- Two of these roll behind a potato planter and push soil back over the furrow, one on each side.
- Each is welded to a turned mild-steel hub that passes through it. The hub is 37.6 mm in diameter where it passes through and 40 mm in diameter on the outer side.
- It runs at 31 degrees to the direction of travel, leaning 5 degrees.
- It should cut up to 80 mm into tilled soil with the hub still above the surface.
- The soil pushes with up to 200 N along the axis.
- Sand and stones wear the rim; speed is 1 to 2 km/h.
- 2,000 a year, for a shop that cuts and welds plate.

Cutting 80 mm deep with a 20 mm hub radius clear of the soil needs a radius over 100 mm. A diameter of 230 mm gives 95 mm of depth below the hub.

The disc is flat. At 31 degrees to the travel it already pushes soil sideways, and a dished shape would need a press tool.

Wear decides the material: 3 mm wear steel of 450 HB, laser-cut. The rim is ground on the outer face at 20 degrees, a bevel about 7 mm wide. It leaves a 0.5 mm land, because a sharper edge would chip on stones.

The centre hole is 38 mm, so the 37.6 mm part of the hub passes through with 0.2 mm all round and the 40 mm step rests against the outer face. That sets the disc square before welding. The heat softens this steel beside the weld, but the rim is far enough away to stay hard. Paint comes last, and the soil will soon polish it off the rim.

The part in CadQuery (millimetres):

```python
"""Disc."""

from math import radians, tan
import cadquery as cq

EDGE_LAND = 0.5
DISC_D = 230
DISC_T = 3
DISC_BORE = 38
DISC_BEVEL = 20

rise = DISC_T - EDGE_LAND
result = (
    cq.Workplane("XZ")
    .polyline(
        [
            (DISC_BORE / 2, 0),
            (DISC_D / 2, 0),
            (DISC_D / 2, EDGE_LAND),
            (DISC_D / 2 - rise / tan(radians(DISC_BEVEL)), DISC_T),
            (DISC_BORE / 2, DISC_T),
        ]
    )
    .close()
    .revolve(360, (0, 0, 0), (0, 1, 0))
)
```
